- The inner wall and ceiling of a delivery robot's cabin; at least 35 litres inside, easy to wipe.
- Datum: the cabin's axis on the steel floor; x runs backward.
- Two curved door leaves turn round it. Their inner faces run on a cone, 209.5 mm in radius at the floor and 60 mm less at 434 mm up.
- A guide ring for the leaves drops on from above and is bonded. Its bore lies 4.5 mm inside that cone, and its lower edge sits 346 mm up.
- The outer cover's doorway is 240 x 270 mm with 25 mm corners, from 62 to 332 mm up, facing forward.
- Floor: M4 threads at (66, ±203.5) and (123, ±175).
- Roof plate: underside 434 mm up, M4 threads at (−75, ±70) and (122, 0).
- Loads: knocks from goods. 2,400 a year.

The leaves fix the shape. A cone 3.5 mm inside theirs uses all the room, and with 3.5 mm walls it encloses about 40 litres. The cone's slope of nearly 8° is also generous draft, so ABS injection moulding brings wall and ceiling out in one piece, with no seams to trap dirt.

At 346 mm up the wall steps in by 1.5 mm outside, and 3.5 mm lower it does the same inside, so the ledge is as thick as the wall. The guide ring has 0.5 mm of play above the step and rests on the remaining 1 mm. Because the cone narrows upward, the ring simply drops to its place.

The doorway repeats the outer cover's 240 x 270 mm and is formed by a slide from the front.

Four 3 mm thick ears outside the foot carry 5.4 mm holes, wide enough for moulding tolerance, and keep the screws out of the cabin. Three 4.5 mm holes in the ceiling take the roof plate's screws. The ceiling's outer edge is rounded 15 mm.

The part in CadQuery (millimetres):

```python
"""Cabin liner. The brief's datum, the cabin's axis on the steel floor, lies at (-10, 0, 328) here."""

import math
import cadquery as cq

WALL = 3
THICK_WALL = 3.5
DRAFT = 1
CABIN_X, CABIN_Z, CABIN_HEIGHT, CABIN_R, CABIN_TOP_R = -10, 328, 434, 206, 146
DOOR_WIDTH = 240
DOOR_HEIGHT = 270
DOOR_Z = 390
DOOR_CORNER = 25
LEAF_LAP = 24
LEAF_TOP = DOOR_Z + DOOR_HEIGHT + LEAF_LAP
TRACK_GRIP = 10
TRACK_LEDGE = 1.5
TRACK_Z = LEAF_TOP - TRACK_GRIP
LINER_EAR_ANGLES, ROOF_SCREWS = (108, 125), ((-85, -70), (-85, 70), (112, 0))
WIDE_CLEAR = 5.4
ROOF_Z = CABIN_Z + CABIN_HEIGHT


def tan(degrees):
    return math.tan(math.radians(degrees))


def polar(radius, degrees):
    return radius * math.cos(math.radians(degrees)), radius * math.sin(math.radians(degrees))


def both_sides(points):
    """Each point and its mirror image across the middle plane y = 0."""
    return [(x, side * y) for x, y in points for side in (-1, 1)]


def pad(plane, size, radius, length, draft):
    """A rounded rectangle on a plane, raised along its normal; it widens by draft."""
    grow = length * tan(draft)
    near = cq.Sketch().rect(*size).vertices().fillet(radius).reset()
    far = cq.Sketch().rect(size[0] + 2 * grow, size[1] + 2 * grow).vertices().fillet(radius + grow).reset()
    return cq.Workplane(plane).placeSketch(near, far.moved(cq.Location(cq.Vector(0, 0, length)))).loft(ruled=True)


def facing_front(x, y, z):
    return cq.Plane(origin=(x, y, z), xDir=(0, -1, 0), normal=(-1, 0, 0))


def cabin_radius(z):
    return CABIN_R + (CABIN_TOP_R - CABIN_R) * (z - CABIN_Z) / CABIN_HEIGHT


def liner_ears():
    return [(CABIN_X - x, y) for x, y in both_sides([polar(CABIN_R + 8, angle) for angle in LINER_EAR_ANGLES])]


def liner_dome(wall):
    """The cone steps in at the ledge on which the door track sits."""
    low, ledge, high = CABIN_Z - wall, TRACK_Z - wall, ROOF_Z - wall
    flank = [(cabin_radius(z) - wall - step, z) for z, step in ((low, 0), (ledge, 0), (ledge, TRACK_LEDGE), (high, TRACK_LEDGE))]
    return (
        cq.Workplane("XZ", origin=(CABIN_X, 0, 0))
        .polyline([(0, low), *flank, (0, high)])
        .close()
        .revolve(360, (0, 0, 0), (0, 1, 0))
        .faces(">Z")
        .edges()
        .fillet(15 - wall)
    )


def liner_window():
    return pad(facing_front(CABIN_X - 60, 0, DOOR_Z + DOOR_HEIGHT / 2), (DOOR_WIDTH, DOOR_HEIGHT), DOOR_CORNER, 240, DRAFT / 2)


ears = (
    cq.Workplane("XY", origin=(0, 0, CABIN_Z))
    .pushPoints(liner_ears())
    .circle(22 / 2 + WALL * tan(3 * DRAFT))
    .extrude(WALL, taper=3 * DRAFT)
)
ear_holes = (
    cq.Workplane("XY", origin=(0, 0, CABIN_Z - 2))
    .pushPoints(liner_ears())
    .circle(WIDE_CLEAR / 2)
    .extrude(WALL + 2)
)
roof_holes = (
    cq.Workplane("XY", origin=(0, 0, ROOF_Z - 6))
    .pushPoints(ROOF_SCREWS)
    .circle(4.5 / 2)
    .extrude(6)
)

result = (
    liner_dome(0)
    .union(ears)
    .cut(liner_dome(THICK_WALL))
    .cut(ear_holes)
    .cut(roof_holes)
    .cut(liner_window())
)
```
